This shaft carries a tool changer's double arm, which turns and also moves 115 mm out and back. Distances count back from the arm's rear face, with the arm retracted.

- Arm: 23 mm thick, held at any angle by two 40 × 45 locking rings. Six M5 screws on Ø28 pull a cap onto them; the cap's floor is 42 mm in front of the datum.
- Wiper and rod seal for Ø50: 9 to 24. Bronze bush Ø50: 26 to 76.
- Shift collar, bore 40: 278.5 to 322.5, then its M40 × 1.5 nut.
- Turret: internal spline 6 × 28 × 34 from 345 to 405, with a Ø36 bore behind it. A washer on the shaft's end must stop against it just past full stroke.
- The shaft goes in from the arm's side, through collar and turret. Bush and seals then slide on over its front end.
- Torque 1.2 kg m² × 61 rad/s² = 73 N m; push 638 N.
- Chips and coolant in front, oil behind; 600 a year.

Since the shaft enters from the front, its diameters fall towards the back: 50 mm in the bush, 40 at the collar and under 34 on the spline.

- **Spline:** 163 mm long, for 48 in the retracted turret plus 115 of stroke. At full stroke its end is 0.3 mm past the turret's spline, so a washer on the M8 thread there stops the shaft. The run-out neck, Ø26.5, is the weakest place in torsion: 73,000 / (π × 26.5³ / 16) = 20 MPa.
- **Journal:** ground to Ø49.92, then hard-chromed 0.02 mm thick. That leaves 0.04 mm of play in the bush and resists chips and coolant. A 4 mm cone at its front leads the seal's lip on.
- **Arm seat:** plain Ø40, so the arm can be clamped at any angle. It ends 3 mm short of the cap's floor, which leaves the cap room to tighten the rings.

It is turned from 42CrMo4. The spline's gaps are milled, then hardened and ground, because it slides under torque. At full depth a Ø60 wheel must stop 18 mm short of the Ø40 step, so the neck is 20 mm long. A neck of only 6 mm would leave the spline's front 12 mm unground, and the retracted turret would sit on 10 of them. The long neck takes 12 mm of the retracted turret's 60 out of engagement; the 48 mm left there carry the torque at 6 MPa.

The model, in CadQuery:

```python
"""Output shaft. z = 0 is the arm's rear face and z runs forward, so distances back from that face are negative.

ARM_X, CAM_X, PIVOT_X, COLLAR_X, SPLINE_START and SPLINE_END count forward from a zero 411 behind that face.
"""

import math
import cadquery as cq

COARSE = {5: 0.8, 8: 1.25}  # pitches of ISO 261
DRILL_POINT = math.tan(math.radians(31)) / 2  # its height, in diameters
STROKE = 115
ARM_X = 411
CAM_X = 50
PIVOT_X = 168
COLLAR_X, COLLAR_L = PIVOT_X - STROKE / 2, 44
SPLINE_ROOT, SPLINE_W, SPLINE_TIP, SPLINE_FLOOR = 28, 7, 33.8, 13.4  # ISO 14, 6 x 28 x 34
SPLINE_L = 44  # from CAM_X back to the end of the turret's spline
SPLINE_START, SPLINE_END, RUN_OUT = 54, CAM_X - SPLINE_L - STROKE - 0.3, 20  # a grinding wheel of 60 runs out over the neck


def polar(r, angle):
    return r * math.cos(math.radians(angle)), r * math.sin(math.radians(angle))


def turned(points):
    """Revolves an outline of (diameter, z) about z."""
    return cq.Workplane("XZ").polyline([(d / 2, z) for d, z in points]).close().revolve()


def tap_drill(d):
    return round(d - COARSE[d] + 0.01, 1)


def tap_hole(d, depth):
    """A blind thread, so deep under z = 0; the drill goes three pitches further."""
    core = tap_drill(d)
    floor = -depth - 3 * COARSE[d]
    return turned([(0, 0), (d, 0), (d, -depth), (core, -depth), (core, floor), (0, floor - DRILL_POINT * core)])


def spline_section(play):
    """The shaft's, whose gaps have flat floors."""
    corners = [polar(SPLINE_FLOOR / math.cos(math.radians(30)), 30 + 60 * k) for k in range(6)]
    return corners, SPLINE_W - play


COLLAR_RELIEF = (37.7, COLLAR_X - COLLAR_L / 2 - ARM_X - 1, COLLAR_X - COLLAR_L / 2 - ARM_X + 2)
JOURNAL_D = 49.92
SEAT_D, COLLAR_SEAT, SPLINE_PLAY = 40, 39.99, 0.02
SHAFT_END, LEAD = 39, 1

spline0, spline1, collar = SPLINE_END - ARM_X, SPLINE_START - ARM_X, COLLAR_X + COLLAR_L / 2 - ARM_X
seat0 = spline1 + RUN_OUT
relief_d, relief0, relief1 = COLLAR_RELIEF

shaft = turned([
    (0, spline1),
    (2 * SPLINE_FLOOR - 0.3, spline1),
    (2 * SPLINE_FLOOR - 0.3, seat0),
    (SEAT_D - 2 * LEAD, seat0),
    (SEAT_D, seat0 + LEAD),
    (SEAT_D, relief0),  # M40 x 1.5 for the collar's nut, drawn plain
    (relief_d, relief0),
    (relief_d, relief1),
    (COLLAR_SEAT, relief1),
    (COLLAR_SEAT, collar),
    (JOURNAL_D, collar),
    (JOURNAL_D, -4),
    (JOURNAL_D - 2 * 4 * math.tan(math.radians(15)), 0),  # leads the seal's lip on
    (SEAT_D, 0),
    (SEAT_D, SHAFT_END - LEAD),  # plain, for the arm's locking rings
    (SEAT_D - 2 * LEAD, SHAFT_END),
    (0, SHAFT_END),
])

spline_length = spline1 - spline0
floor_corners, tooth_w = spline_section(SPLINE_PLAY)
spline_plane = cq.Workplane("XY", origin=(0, 0, spline0))
teeth = spline_plane.polarArray(SPLINE_ROOT / 2, 30, 360, 6).rect(10, tooth_w).extrude(spline_length)
spline = (
    spline_plane.polyline(floor_corners).close().extrude(spline_length)
    .union(teeth)
    .intersect(spline_plane.circle(SPLINE_TIP / 2).extrude(spline_length))
)
shaft = shaft.union(spline)

cap_screw = tap_hole(5, 13)
for k in range(6):
    shaft = shaft.cut(cap_screw.translate((*polar(14, 60 * k), SHAFT_END)))

stop_thread = tap_hole(8, 17).rotate((0, 0, 0), (1, 0, 0), 180).translate((0, 0, spline0))
result = shaft.cut(stop_thread)
```
